Needed: the rotating carrier for a generator's magnets, on the end of an engine's crankshaft. It turns at 11,000 rpm, 0.5 mm outside a fixed winding.

Heights are from the crankcase's face.
- Magnet ring: 79.94 mm outside, from 16 to 48 mm, 148 g.
- Crankshaft: taper 1:5, from 14 mm across at 48 mm to 11.8 mm at 59 mm. The hub must stand past its end, so that the washer presses on the hub alone. Its key is 3 mm wide and stands 8 mm from the axis.
- An M8 nut presses with 15 kN through a hardened washer, 23 mm across.
- Torque: 4.2 N m continuous, 5.4 N m peak, also when it starts the engine.
- The winding inside must get cooling air.
- Yearly need: 100.

Speed and a small air gap ask for a light cup that runs true. I turn it from 7075-T6 and cut magnet seat and taper in one chucking, so they share an axis.

The wall is 3 mm thick, from 80 to 86 mm. At 1,152 rad/s the magnets stretch it with 0.148 x 0.039 x 1,152² / 2π = 1.2 kN, or 13 MPa. Its own mass adds 6 MPa.

A 4 mm end wall joins a 26 mm hub, whose taper matches the shaft and runs on to 60 mm, 1 mm past the shaft's. The nut's 15 kN bears on about 310 mm² under the washer, 48 MPa. With friction of 0.15 the taper holds 15,000 x 0.15 x 0.0064 / 0.25 = 58 N m, ten times the peak. So the broached keyway only sets the angle; it clears the key by 0.2 mm.

Six 18 mm holes in the end wall let air through to the winding. Between them stay spokes at least 8 mm wide.

The model, in build123d:

```python
"""Generator cup. The nut draws it onto the crankshaft's taper, which carries the torque."""

import math
from build123d import *

GENERATOR_D = 86
GENERATOR_FROM = 16
GENERATOR_TO = 52
GENERATOR_WEB = 4
GENERATOR_BORE = 80
CRANK_D, CRANK_END_D, CUP_HUB_D, CUP_HUB_TO, KEY_W, KEY_TO = 14, 11.6, 26, 60, 3, 8.2  # taper 1:5 with a Woodruff key


def on_circle(d, count=4, start=45):
    return [(d / 2 * math.cos(math.radians(start + k * 360 / count)), d / 2 * math.sin(math.radians(start + k * 360 / count))) for k in range(count)]


def outline(points, radius=0):
    with BuildSketch(mode=Mode.PRIVATE) as sketch:
        turn = sum(a[0] * b[1] - a[1] * b[0] for a, b in zip(points, [*points[1:], points[0]]))
        Polygon(*(points if turn > 0 else points[::-1]), align=None)
        if radius:
            fillet(sketch.vertices(), radius)
    return sketch.sketch


def along_z(sketch, start, end, mode=Mode.ADD):
    extrude(Plane.XY.offset(start) * sketch, end - start, dir=(0, 0, 1), mode=mode)


def block(x, y, z, mode=Mode.ADD, radius=0):
    """A box between two values on each axis, with round upright corners."""
    along_z(outline([(x[0], y[0]), (x[1], y[0]), (x[1], y[1]), (x[0], y[1])], radius), *z, mode=mode)


def holes(points, z, d, depth):
    """Holes that go up from z."""
    add([Solid.make_cylinder(d / 2, depth, Plane((x, y, z))) for x, y in points], mode=Mode.SUBTRACT)


def turned(profile, plane=Plane.XY, mode=Mode.ADD):
    """A profile of (radius, height), revolved about the plane's Z."""
    revolve(plane.location * (Plane.XZ * outline(profile)), Axis(plane.origin, plane.z_dir), mode=mode)


web = GENERATOR_TO - GENERATOR_WEB
with BuildPart() as cup:
    turned([(CRANK_D / 2, web), (GENERATOR_BORE / 2, web), (GENERATOR_BORE / 2, GENERATOR_FROM), (GENERATOR_D / 2, GENERATOR_FROM),
            (GENERATOR_D / 2, GENERATOR_TO - 2), (GENERATOR_D / 2 - 2, GENERATOR_TO), (CUP_HUB_D / 2, GENERATOR_TO), (CUP_HUB_D / 2, CUP_HUB_TO - 0.5),
            (CUP_HUB_D / 2 - 0.5, CUP_HUB_TO), (CRANK_END_D / 2, CUP_HUB_TO)])
    holes(on_circle(52, 6, 30), web, 18, GENERATOR_WEB)  # cooling air
    block((0, KEY_TO), (-KEY_W / 2, KEY_W / 2), (web, CUP_HUB_TO), Mode.SUBTRACT)

result = cup.part
```
